The lower flanks and tail of a robotic mower's floating shell need a tough edge that meets obstacles and hides the wheels. In mm, with x from the centreline, y rearward and z above the lawn: it hangs under the shell's seam, which climbs from z 123 at y 2 to 165 at y 58 and 190 at the tail. At z 140 the shell's wall lies at x 218 for y 0, x 164 for y 263, and y 360 at the tail. Screws of 3.5 go up into the shell's bosses, which end 1.5 above the seam, at (±205, 58), (±184, 124), (±160, 215), (±112, 305) and (±40, 334). In front it meets a bumper on a line from y −18, z 51 to y 3, z 123. Inside, 200 high wheels on an axle at y 8 reach x 188, and the shell shifts 8 each way. A charging station's arms pass under the tail up to z 135. Pushes reach 70 N, in sun and rain. 40,000 a year.

One piece runs round both flanks and the tail, so no joint opens when the mower backs into something. PP gives under a blow and recovers. Plain PP turns brittle in the sun, so it must be a UV-stabilised impact grade. The wall leans inward as it rises, by nearly 3 degrees at the tail and 6 at the flanks, so the moulding leaves its tool straight upward.

The wall is 3 mm thick and stands 1.5 mm proud of the shell, so that it touches first and spares the visible cover. Its upper edge is rounded to 4 mm.

A 3 mm flange follows the seam and has a level seat at each of the ten screws, because a screw head on a slope would bend its screw. Beside the wheels the flange is cut back to x 199. With the shell shifted by 8 mm, 3 mm remain.

The lower edge stays at z 51 beside the wheels. Behind them it climbs to 114 at y 165 and about 145 at the tail, 10 mm above the station's arms.

CAD program (CadQuery, mm):

```python
"""Skirt. The smooth flanks and the tail; they rise behind the wheels to clear the charging station."""

import math
import cadquery as cq

SHELL_WALL = 3
WALL_RINGS = {
    40: [(0, -217), (60, -211), (115, -191), (160, -158), (194, -115), (217, -62), (229, 0), (228, 60), (216, 130), (197, 200), (169, 264), (134, 320), (81, 354), (0, 364)],
    140: [(0, -212), (58, -206), (110, -185), (152, -152), (185, -110), (208, -60), (218, 0), (217, 60), (207, 130), (190, 200), (164, 263), (130, 317), (79, 350), (0, 360)],
    280: [(0, -200), (54, -193), (101, -172), (138, -140), (166, -101), (182, -55), (188, 0), (190, 60), (186, 130), (174, 198), (154, 260), (123, 311), (74, 343), (0, 353)],
}
SEAM_Y, SEAM_Z, SEAM_SLOPE, HEM_Z, SPLIT_Y = 2, 123, 0.052, 51, -18
SEAM = [[(SEAM_Y, SEAM_Z), (12, 143), (28, 158), (58, 165)], [(58, 165), (140, 173), (215, 183), (290, 189), (420, 190)]]  # y, z
HEM = [[(97, HEM_Z), (111, 78), (132, 99), (165, 114)], [(165, 114), (230, 130), (300, 141), (420, 148)]]
SKIRT_PROUD, SHOULDER_R, FLANGE = 1.5, 4, 3
SKIRT_OPENING = [(210, -40), (209, 25), (199, 45), (199, 104), (177, 109), (160, 194), (137, 254), (107, 300), (64, 323), (22, 329)]
SKIRT_SCREWS, FLANK_SCREW = [(184, 124), (160, 215), (112, 305), (40, 334)], (205, 58)


def both(points):
    """Each point and its mirror image across x = 0."""
    return [(side * x, y) for x, y in points for side in (1, -1)]


def closed(half):
    """An outline from its right half."""
    return [*half, *((-x, y) for x, y in half[::-1])]


def offset_points(points, grow):
    """The corners of a polygon that runs anticlockwise, moved outward."""
    out = [cq.Vector((b - a).y, -(b - a).x, 0).normalized() for a, b in zip(points, points[1:] + points[:1])]
    return [p + (a + b) * (grow / (1 + a.dot(b))) for p, a, b in zip(points, out[-1:] + out, out)]


def outline(half, grow=0.0, z=0.0):
    """A closed curve, symmetric about x = 0, through the points of its half."""
    rows = [half[-1], *((-x, y) for x, y in half[-2:0:-1]), *half[:-1]]
    points = offset_points([cq.Vector(x, y, z) for x, y in rows], grow)
    return cq.Wire.assembleEdges([cq.Edge.makeSpline(points, periodic=True, parameters=list(range(len(rows) + 1)))])


def side_wall(d):
    return cq.Workplane(obj=cq.Solid.makeLoft([outline(half, d, z) for z, half in WALL_RINGS.items()]))


def seam_z(y):
    """The height of the seam under the shell."""
    if y <= SEAM_Y:
        return SEAM_Z + SEAM_SLOPE * (y - SEAM_Y)
    curve = cq.Edge.makeSpline([cq.Vector(0, *p) for p in SEAM[1]])
    return round(min((curve.positionAt(k / 400) for k in range(401)), key=lambda p: abs(p.y - y)).z, 1)


def side_view(runs, closing, dy=0.0, dz=0.0):
    """Curves of (y, z), closed by straight lines and carried across the mower."""
    def wire(x):
        def at(p):
            return cq.Vector(x, p[0] + dy, p[1] + dz)

        rest = [at(p) for p in (runs[-1][-1], *closing, runs[0][0])]
        curves = [cq.Edge.makeSpline([at(p) for p in run]) for run in runs]
        return cq.Wire.assembleEdges(curves + [cq.Edge.makeLine(a, b) for a, b in zip(rest, rest[1:])])

    return cq.Workplane(obj=cq.Solid.makeLoft([wire(-250), wire(250)], True))


def under_seam(dy=0.0, dz=0.0):
    return side_view(SEAM, [(420, 0), (-250, 0), (-250, seam_z(-250))], dy, dz)


def behind_split(gap):
    """What lies behind the slanted split between bumper and skirt."""
    def y(z):
        return gap + SPLIT_Y + (SEAM_Y + 1 - SPLIT_Y) * (z - HEM_Z) / (SEAM_Z - HEM_Z)

    profile = [(y(20), 20), (430, 20), (430, 260), (y(130), 260), (y(130), 130)]
    return cq.Workplane("YZ").polyline(profile).close().extrude(300, both=True)


def screw_pads(body, points):
    """Level seats in a sloping flange."""
    seats = [(x, y, seam_z(y)) for x, y in both(points)]
    down = cq.Vector(0, 0, -1)
    for x, y, z in seats:
        body = body.union(cq.Workplane(obj=cq.Solid.makeCylinder(4.5, FLANGE + 2.5, cq.Vector(x, y, z - FLANGE - 1))))
    for x, y, z in seats:
        pin = cq.Solid.makeCone(3.9 / 2, 3.9 / 2 - 8 * math.tan(math.radians(1)), 8, cq.Vector(x, y, z + 2), down)
        body = body.cut(cq.Workplane(obj=pin))
    return body


outer = side_wall(SKIRT_PROUD).intersect(under_seam())
wall = cq.Workplane(obj=max(outer.faces().vals(), key=lambda f: f.BoundingBox().zlen))
shoulder = [e for e in wall.edges().vals() if min(e.startPoint().z, e.endPoint().z) > HEM_Z]
outer = outer.newObject(shoulder).fillet(SHOULDER_R)

inner = side_wall(SKIRT_PROUD - SHELL_WALL).intersect(under_seam(1.5, -FLANGE))
opening = (
    cq.Workplane("XY", origin=(0, 0, 100))
    .polyline(closed(SKIRT_OPENING))
    .close()
    .extrude(120)
    .edges("|Z")
    .fillet(10)
)

skirt = outer.cut(inner).cut(opening)
skirt = screw_pads(skirt, [*SKIRT_SCREWS, FLANK_SCREW])
skirt = skirt.intersect(behind_split(0.2))
skirt = skirt.cut(side_view(HEM, [(440, 148), (440, 0), (-60, 0), (-60, HEM_Z)]))

result = skirt
```
